A springy blade on a robot's frame holds up an energy chain. It is a pack of four steel leaves, each 0.3 mm thick and 60 mm wide. This part presses the pack's foot against the frame.

- The foot lies flat on the frame. From its free end, 46 mm of it are straight; then the leaves turn 90° away from the frame, with an inside radius of 1.5 mm. The clamp lies on that inner side.
- Two M6×12 screws go through the foot, 12 and 36 mm from the free end, on its centre line.
- The chain pushes the standing blade aside with about 17 N, up to 170 mm from the foot, on every turn of the robot. The leaves must not crack where they are held.

One per robot, 300 a year.

Under two bare screw heads the thin leaves would lift between the screws and flex round their own holes. A plate over the full 60 mm width holds them along a straight line instead. It is 45 mm long and ends just short of the bend, so nearly all of the foot is held and the bend itself stays free.

The chain's push makes 17 N × 0.17 m = 2.9 Nm at the foot, which 3 mm of DC01 sheet carries easily between two M6 screws. The pack and the plate are 4.2 mm together, so an M6×12 still reaches 7.8 mm into the frame.

Laser cutting gives the outline, its 3 mm corners and the two 6.6 mm holes in one go. It also leaves sharp edges, and one of them would bear on the leaves and start a crack. Tumbling rounds them before painting.

The model, in CadQuery:

```python
"""Blade clamp."""

import cadquery as cq

CLEARANCE = {3: 3.4, 4: 4.5, 5: 5.5, 6: 6.6, 8: 9, 10: 11, 12: 13.5, 16: 17.5, 20: 22, 24: 26}

BLADE_HOLES = (12, 36)
BLADE_WIDTH = 60
BLADE_LEGS = (46, 170)

thick = 3
length = BLADE_LEGS[0] - 1
radius = 3

result = (
    cq.Workplane("XY")
    .box(length, BLADE_WIDTH, thick, centered=(False, True, False))
    .edges("|Z")
    .fillet(radius)
    .faces(">Z")
    .workplane(origin=(0, 0, thick))
    .pushPoints([(u, 0) for u in BLADE_HOLES])
    .hole(CLEARANCE[6])
)
```
